The drawer of a portable paint box needs a front that closes the full 335 mm width of the case. Heights are from the table. The case's frame passes overhead at 24 mm and overhangs the side walls' ends by 15 mm; the front stops against those ends. Two drawer sides arrive with tongues 4 mm thick and 6 mm long, centred 143.75 mm either side of the middle, from 3 to 23 mm high. Between them a 3 mm floor, 283.5 mm wide, reaches equally far forward with its underside at 4 mm. A knob with a 3.5 x 12 mm screw stud goes in the middle. On the end face at the handle side sits a clasp plate, centred 12 mm high, with two 2 x 12 mm screws 17 mm apart and 5.7 mm forward of the walls' ends. The hand pulls 10 N, the clasp holds 18 N, and 20,000 are made yearly.

Pine strip, 335 x 23 x 15 mm, fills the overhang and runs with 0.5 mm clear above and below.

All the joints are routed from the back, 6 mm deep. Two housings 4.2 mm wide take the sides' tongues. They run right through the height, so the cutter needs no stopped ends there. A 3.4 mm groove between them takes the floor. That leaves 9 mm of wood in front.

The knob's pilot is 11.5 mm deep from the outer face, so it does not break through, and at mid-height it passes above the floor's groove.

The clasp's pilots are the weak place. They enter end grain, only 3 mm from the upper and lower edges. The 18 N acts across the screws and not along them, about 9 N each, and the pilots keep the wood from splitting.

CAD program (OpenSCAD, mm):

```openscad
// Drawer front. It lies on its outer face; its lower edge is on y = 0.

$fn = 96;

LENGTH = 335;
WALL_H = 24;
FRAME_W = 30;                       // stiles and rails of the lid and the base frame
REBATE_W = 12;
RIM_W = FRAME_W - REBATE_W;
SIDE_T = RIM_W + 3;                 // thickness of the case's side walls
PLY_T = 3;
GLUE = 0.2;
FRONT_T = 15;
DRAWER_PLAY = 0.5;
FRONT_H = WALL_H - 2 * DRAWER_PLAY;
DRAWER_SIDE_T = 8;
DRAWER_LAP = 4;
DIVIDER_T = 6;
RUNNER_H = 1;
NECK_D = 7;
DRAWER_W = LENGTH - 2 * SIDE_T - 3 * DRAWER_PLAY;
FLOOR_W = DRAWER_W - 2 * (DRAWER_SIDE_T - DRAWER_LAP);
HOUSING_W = DRAWER_SIDE_T - DRAWER_LAP + GLUE;
HOUSING_X = (DRAWER_W + FLOOR_W) / 4;
FLOOR_Z = PLY_T + RUNNER_H;
GROOVE_W = PLY_T + 2 * GLUE;
FLOOR_Y = FLOOR_Z + PLY_T / 2 - DRAWER_PLAY;  // middle of the floor, from the front's lower edge
CLASP_SCREW = [2, 12, 4, 1.3];
KNOB_SCREW = [3.5, 12, NECK_D, 2.3];  // the knob's own stud
PLATE_HOLES = [for (x = [-8.5, 8.5]) [x, -5.7]];
eps = 0.01;

// Blind pilot hole for a wood screw, from a face on z = 0 up into the wood.
module pilot(screw) {
    translate([0, 0, -eps])
        cylinder(d = screw[3], h = screw[1] - 0.5 + eps);
}

module front() {
    difference() {
        translate([-LENGTH / 2, 0, 0])
            cube([LENGTH, FRONT_H, FRONT_T]);

        // housings for the sides and groove for the floor
        for (x = [-HOUSING_X, HOUSING_X])
            translate([x - HOUSING_W / 2, -eps, FRONT_T - DIVIDER_T])
                cube([HOUSING_W, FRONT_H + 2 * eps, DIVIDER_T + eps]);
        translate([-FLOOR_W / 2, FLOOR_Y - GROOVE_W / 2, FRONT_T - DIVIDER_T])
            cube([FLOOR_W, GROOVE_W, DIVIDER_T + eps]);

        translate([0, FRONT_H / 2, 0])
            pilot(KNOB_SCREW);
        for (p = PLATE_HOLES)
            translate([-LENGTH / 2, FRONT_H / 2 - p[0], FRONT_T + p[1]])
                rotate([0, 90, 0])
                    pilot(CLASP_SCREW);
    }
}

front();
```
